A cover is wanted for the back-of-hand side of a robot's right forearm, over two warm wrist servos, eight finger servos, a socket board and its leads, 20 a year. With y out of the back of the hand, x toward the little finger and distances taken from the elbow's axis, it sits on the frame's deck at y 8 between a collar at 71.5 mm and an end block at 233 mm, and should run on smoothly from the collar (x −31.5 to 38.5, y up to 31.5) to the block (50 mm wide, y up to 17, and up to 22 with the wrist plate that lies on it). Leads rise to y 24.5 between 103 and 120 mm, and four 2.2 mm screws pass down through the deck at x ±23.5, 146 mm and x ±21.5, 208 mm; it carries no load beyond handling.

Nothing loads this piece but hands, so it is a light PLA shell with a 1.8 mm wall. It is lofted between the outlines of collar and end block and stops 0.2 mm short of each. Near the wrist servos the inside stands at about y 27, clear of the leads.

Seven rounded windows, cut square to the wall, let the servos' heat out. A slit of 2.4 × 48 mm runs along each edge.

At each screw the wall thickens inward to a small ear, 3 mm high, that rests on the deck. The screw's head lies in a notch in the wall, so a driver comes straight down and nothing stands out.

It prints with its rim on the bed, so the face that sits on the deck comes out flat. The crown is flatter than 45° over a width of about 40 to 50 mm, and needs support from inside.

The model, in CadQuery:

```python
"""Right forearm cover. The origin lies on the elbow's axis and z points from wrist to elbow, so the brief's distances are negative z here."""

import math
import cadquery as cq

BOTH = (1, -1)
FOREARM_SEAM = -68.5
SEAM = 0.5  # each side of a turning seam
FOREARM_ROWS = [(-241, -25, 25, -22, 22, 2.9), (-196, -26.5, 26.5, -24, 25, 2.8), (-156, -28, 28, -27, 27, 2.8), (-126, -29, 31, -29, 29, 3), (-94, -30, 35, -30, 30, 2.9), (FOREARM_SEAM - SEAM, -31.5, 38.5, -31.5, 31.5, 2.3)]
PLAY = 0.2
HEAD, CLEARANCE = 4.2, 2.6  # of a 2.2 tapping screw


def about(size, middle=0):
    return (middle - size / 2, middle + size / 2)


DECK, COVER_WALL = (-4.5, 8), 1.8
COVER_TOP = -71.5
END_BLOCK = (-241, -233)
COVER_SCREWS = [(s * x, DECK[1] + 3, z) for s in BOTH for x, z in ((23.5, -146), (21.5, -208))]
FOREARM_WINDOWS = [(-19, -109, 9, 17, 4), (19, -103, 16, 17, 4), (-2, -162, 19, 17, 3), (-13, -202, 10, 14, 4.5), (9, -202, 11, 18, 5), (-11, -224, 13, 11, 2), (8, -224, 14, 11, 2)]  # x, z, wide, long, corner
FOREARM_SLITS = (25, 14.5, -177, 2.4, 48)  # x, y, z, wide and long: one along each edge of the cover


def space(x, y, z):
    """A box over three spans, as a tool."""
    spans = (x, y, z)
    return cq.Workplane().box(*(max(s) - min(s) for s in spans), centered=False).translate(tuple(min(s) for s in spans))


def even(rows, count):
    """Rows at even steps, on curves that pass through the given ones and never overshoot them."""
    steps = [math.hypot(b[0] - a[0], max(abs(v - u) for u, v in zip(a[1:5], b[1:5]))) for a, b in zip(rows, rows[1:])]
    rates = [[(v - u) / h for u, v in zip(a, b)] for a, b, h in zip(rows, rows[1:], steps)]
    slopes = [rates[0], *([2 * p * q / (p + q) if p * q > 0 else 0 for p, q in zip(a, b)] for a, b in zip(rates, rates[1:])), rates[-1]]
    out = []
    for i in range(count):
        s, k = i * sum(steps) / (count - 1), 0
        while k < len(steps) - 1 and s > steps[k]:
            s, k = s - steps[k], k + 1
        t, h = s / steps[k], steps[k]
        out.append([(1 + 2 * t) * (1 - t) ** 2 * a + t * (1 - t) ** 2 * h * p + t * t * (3 - 2 * t) * b + t * t * (t - 1) * h * q
                    for a, b, p, q in zip(rows[k], rows[k + 1], slopes[k], slopes[k + 1])])
    return out


def section(z, x0, x1, y0, y1, full):
    points, count = [], 20
    for k in range(count):
        turn = (k + 7) * math.tau / count
        c, s = math.cos(turn), math.sin(turn)
        reach = (abs(c) ** full + abs(s) ** full) ** (-1 / full)
        points.append(cq.Vector((x0 + x1 + (x1 - x0) * reach * c) / 2, (y0 + y1 + (y1 - y0) * reach * s) / 2, z))
    return cq.Wire.assembleEdges([cq.Edge.makeSpline(points, periodic=True, parameters=list(range(count + 1)))])


def skin(rows, wall=0, count=10):
    """A smooth solid through the rows; with a wall, the room inside it, which runs out past an open end."""
    rows = even(rows, count)
    if wall:
        near = [(rows[max(k - 1, 0)], rows[min(k + 1, count - 1)]) for k in range(count)]
        rows = [[r[0], *(r[i] + wall * math.hypot(1, (b[i] - a[i]) / (b[0] - a[0])) * (1 if i % 2 else -1) for i in range(1, 5)), r[5]] for r, (a, b) in zip(rows, near)]
        rows[0][0] -= 1
        rows[-1][0] += 1
    return cq.Workplane(obj=cq.Solid.makeLoft([section(*r) for r in rows]))


def slanted_slot(plane, at, w, length, corner, way, reach):
    """A rounded rectangle drawn out along a slanted way, to both sides of its plane."""
    face = cq.Face.makeFromWires(cq.Workplane(plane, origin=at).rect(w, length).val())
    face = face.fillet2D(corner, face.Vertices())
    step = cq.Vector(*way).normalized() * reach
    return cq.Workplane(obj=cq.Solid.extrudeLinear(face.translate(step * -1), step * 2))


# The room leaves a boss under each screw
room = skin(FOREARM_ROWS, COVER_WALL)
for x, y, z in COVER_SCREWS:
    room = room.cut(space((x - math.copysign(2.4, x), 2 * x), (-50, y), about(6.4, z)))
cover = skin(FOREARM_ROWS).cut(room)

for x, z, w, length, corner in FOREARM_WINDOWS:  # cut square to the wall
    cover = cover.cut(slanted_slot("XZ", (x, 24, z), w, length, corner, (x, 30, 0), 12))

x, y, z, w, length = FOREARM_SLITS
for s in BOTH:
    cover = cover.cut(slanted_slot("YZ", (s * x, y, z), w, length, 1, (s * 5, 2, 0), 4))

for x, y, z in COVER_SCREWS:  # the heads' wells are notches in the wall
    cover = cover.cut(space((2 * x, x - math.copysign(3, x)), (y, 50), about(4.4, z)))

# Counterbore and clearance hole
for at in COVER_SCREWS:
    seat = cq.Workplane("XZ", origin=at)
    cover = cover.cut(seat.circle(HEAD / 2 + 0.35).extrude(-20))
    cover = cover.cut(seat.circle(CLEARANCE / 2).extrude(3 + DECK[1] - DECK[0]))

result = cover.intersect(space((-100, 100), (DECK[1], 50), (END_BLOCK[1] + PLAY, COVER_TOP - PLAY)))
```
